Job: close the lower end of a ladder's hollow stile and carry a rubber sole. One design must serve both stiles. Heights are from the stile's cut end.

The stile is 25 x 73 mm outside with 2.5 mm corners, and 22 x 69.5 mm inside with 1 mm corners. Its narrow back wall has a 4.5 mm hole, 8 mm up. Blind rivet ends, 7.3 mm across, reach 5 mm into the bore from one broad wall, 21 mm up, on centre and 26.5 mm either side. That wall is on the left in one stile and on the right in the other.

The sole is moulded on below. It meets the floor on an arc of 68 mm radius whose lowest point is 27 mm below the cut end. Another ladder's stop passes 1.5 mm from the stile's broad face.

One foot may carry 1,500 N. Rainwater must get out, and a worn foot must come off with a screwdriver. We need 12,000 a year.

Polypropylene, injection-moulded, gives a tough foot that doesn't rust. A collar 6 mm high takes the load from the stile's cut edge: 1,500 N on about 290 mm² is 5 MPa. It stands 0.75 mm proud, inside the 1.5 mm allowed.

The 30 mm shank is a thin sleeve, 0.8 mm clear of the bore a side. Ribs at the bore's own size centre it and crush where the bore is narrow. Slots 9 mm wide, open at the top, let it slide past the rivet ends; they are cut in both broad sides, so one plug fits either stile. A boss against the back wall takes one 4.2 mm tapping screw.

Below the collar, three keels 2.4 mm thick stiffen the sole and stop 4.5 mm short of its arc. Notches at the collar's front and back key the rubber. Two holes, 4.5 mm at the bottom and 3.9 mm at the plug's floor, drain the stile. The hollow has 0.75° of draft, and the ribs and slots need two slides in the mould, and the screw's hole a third.

The part in FreeCAD (millimetres):

```python
"""Foot plug."""

import math

import FreeCAD as App
import Part
from FreeCAD import Vector

STILE_W, STILE_D, STILE_R = 25, 73, 2.5
STILE_WALL, STILE_EDGE = 1.5, 1.75  # broad walls and reinforced narrow ones
COLLAR_PROUD, COLLAR_DRAFT = 0.75, 1.5
SHANK_PLAY, SHANK_WALL, FLOOR_R, DRAFT = 0.8, 1.6, 0.5, 0.75
RIB_LEAD, RIB_PITCH = 1.2, 5  # barbed ribs round the shanks
COLLAR_H = 6
FOOT_SHANK, FOOT_FLOOR, FOOT_LAND = 30, 3.5, 0.5  # thin ribs at the bore's size, which crush where it is narrow
FOOT_SCREW_Z, BOSS_W, BOSS_L, BOSS_WALL, PILOT_D = 8, 8.5, 9, 2, 3.2  # one screw draws the shank against the stile's back wall
FOOT_SLOT = 9  # open slots pass the blind ends of the lowest rivets, so that a worn foot pulls out
DRAIN_D, DRAIN_SPAN = 4.5, 44  # through plug and sole
KEELS, KEEL_W, KEEL_PITCH, SOLE_WALL = 3, 2.4, 7, 4.5  # keels carry the sole
KEY_W, KEY_H, KEY_DEEP, KEY_SLOPE = 10, 2, 2, 20  # the sole's tongues in the collar
FOOT_H = 27
SOLE_R = 68
RIVET_FIRST = 21
RIVET_SPAN = 53
TAPPING_L = 13
FOOT_SCREW = Vector(0, STILE_D / 2, FOOT_SCREW_Z)  # in the foot


def rounded(width, depth, radius):
    x, y = width / 2 - radius, depth / 2 - radius
    if radius == 0:
        return Part.makePolygon(
            [Vector(x, y, 0), Vector(-x, y, 0), Vector(-x, -y, 0), Vector(x, -y, 0), Vector(x, y, 0)]
        )
    up = Vector(0, 0, 1)
    return Part.Wire([
        Part.makeCircle(radius, Vector(x, y, 0), up, 0, 90),
        Part.makeLine(Vector(x, y + radius, 0), Vector(-x, y + radius, 0)),
        Part.makeCircle(radius, Vector(-x, y, 0), up, 90, 180),
        Part.makeLine(Vector(-x - radius, y, 0), Vector(-x - radius, -y, 0)),
        Part.makeCircle(radius, Vector(-x, -y, 0), up, 180, 270),
        Part.makeLine(Vector(-x, -y - radius, 0), Vector(x, -y - radius, 0)),
        Part.makeCircle(radius, Vector(x, -y, 0), up, 270, 360),
        Part.makeLine(Vector(x + radius, -y, 0), Vector(x + radius, y, 0)),
    ])


def loft(start, end, height):
    return Part.makeLoft([start, end.translated(Vector(0, 0, height))], True, True)


def drafted(width, depth, radius, height, draft):
    """A block that narrows away from z = 0, or widens if the draft is negative."""
    inset = abs(height) * math.tan(math.radians(draft))
    end = rounded(width - 2 * inset, depth - 2 * inset, radius - inset if radius else 0)
    return loft(rounded(width, depth, radius), end, height)


def stile_outline(grow=0):
    return rounded(STILE_W + 2 * grow, STILE_D + 2 * grow, STILE_R + grow)


def stile_bore(grow=0, radius=STILE_R - STILE_WALL):
    return rounded(STILE_W + 2 * (grow - STILE_WALL), STILE_D + 2 * (grow - STILE_EDGE), radius)


def plug_shank(length, land):
    """Goes into the stile: a solid shank with barbed ribs all round."""
    lead_in = SHANK_PLAY / 2
    tip = stile_bore(-lead_in, STILE_R - STILE_WALL - lead_in)
    lead = loft(stile_bore(), tip, RIB_LEAD).translated(Vector(0, 0, -RIB_LEAD))
    rib = (
        Part.Face(stile_bore())
        .extrude(Vector(0, 0, land))
        .translated(Vector(0, 0, -RIB_LEAD - land))
        .fuse(lead)
    )
    shank = Part.Face(stile_bore(-SHANK_PLAY)).extrude(Vector(0, 0, length))
    ribs = [rib.translated(Vector(0, 0, z)) for z in range(length, 0, -RIB_PITCH)]
    return shank.multiFuse(ribs).removeSplitter()


def plug_core(length, collar, floor):
    """The hollow in a plug, from the shank's end down to the floor."""
    depth = length + collar - floor
    inset = depth * math.tan(math.radians(DRAFT))
    grow = -SHANK_PLAY - SHANK_WALL
    bottom = stile_bore(grow - inset, STILE_R - STILE_WALL - inset)
    core = loft(stile_bore(grow), bottom, -depth).translated(Vector(0, 0, length))
    lowest = min(core.Faces, key=lambda face: face.CenterOfMass.z)
    return core.makeFillet(FLOOR_R, lowest.Edges)


def foot_boss():
    """Takes the foot's screw; stands on the plug's floor and lies against the stile's back wall."""
    floor, back = FOOT_FLOOR - COLLAR_H, STILE_D / 2 - STILE_EDGE
    behind = Part.makeBox(2 * BOSS_W, 2 * BOSS_L, 2 * FOOT_H, Vector(-BOSS_W, back, -FOOT_H))
    boss = drafted(BOSS_W, 2 * BOSS_L, BOSS_W / 4, FOOT_SCREW_Z + BOSS_W / 2 - floor, DRAFT)
    return boss.translated(Vector(0, back, floor)).cut(behind)


def boss_pocket():
    """Cores the boss from below; the sole fills it."""
    pocket = drafted(BOSS_W - 2 * BOSS_WALL, BOSS_L - 2 * BOSS_WALL, FLOOR_R, -FOOT_H, -DRAFT)
    return pocket.translated(
        Vector(0, STILE_D / 2 - STILE_EDGE - BOSS_L / 2, FOOT_SCREW_Z - BOSS_W / 2)
    )


def foot_drains():
    top_r = DRAIN_D / 2 - FOOT_H * math.tan(math.radians(DRAFT))
    return [
        Part.makeCone(DRAIN_D / 2, top_r, FOOT_H, Vector(0, y, -FOOT_H))
        for y in (-DRAIN_SPAN / 2, DRAIN_SPAN / 2)
    ]


def sole_arch(inset=0):
    return Part.makeCylinder(
        SOLE_R - inset, 2 * STILE_W, Vector(-STILE_W, 0, SOLE_R - FOOT_H), Vector(1, 0, 0)
    )


keel = drafted(KEEL_W, STILE_D - 2 * SOLE_WALL, 0, COLLAR_H - FOOT_H, DRAFT)
keels = [
    keel.translated(Vector((i - (KEELS - 1) / 2) * KEEL_PITCH, 0, -COLLAR_H)).common(sole_arch(SOLE_WALL))
    for i in range(KEELS)
]
collar_inset = COLLAR_H * math.tan(math.radians(COLLAR_DRAFT))
collar = loft(stile_outline(COLLAR_PROUD), stile_outline(COLLAR_PROUD - collar_inset), -COLLAR_H)
key = drafted(KEY_W, 2 * KEY_DEEP, 0, KEY_H, KEY_SLOPE)
keys = [
    key.translated(Vector(0, side * (STILE_D / 2 + COLLAR_PROUD), -COLLAR_H))
    for side in (-1, 1)
]
slots = []
for y in (-RIVET_SPAN / 2, 0, RIVET_SPAN / 2):
    end = Part.makeCylinder(
        FOOT_SLOT / 2, 2 * STILE_W, Vector(-STILE_W, y, RIVET_FIRST), Vector(1, 0, 0)
    )
    slot = Part.makeBox(
        2 * STILE_W, FOOT_SLOT, FOOT_SHANK, Vector(-STILE_W, y - FOOT_SLOT / 2, RIVET_FIRST)
    )
    slots.append(slot.fuse(end))

plug = (
    collar.multiFuse(keels)
    .cut(keys)
    .fuse(plug_shank(FOOT_SHANK, FOOT_LAND))
    .cut(plug_core(FOOT_SHANK, COLLAR_H, FOOT_FLOOR))
    .cut(slots)
    .fuse(foot_boss())
    .cut(boss_pocket())
    .cut(foot_drains())
    .cut(Part.makeCylinder(PILOT_D / 2, TAPPING_L, FOOT_SCREW, Vector(0, -1, 0)))
    .removeSplitter()
)

result = plug
Part.show(result)
```
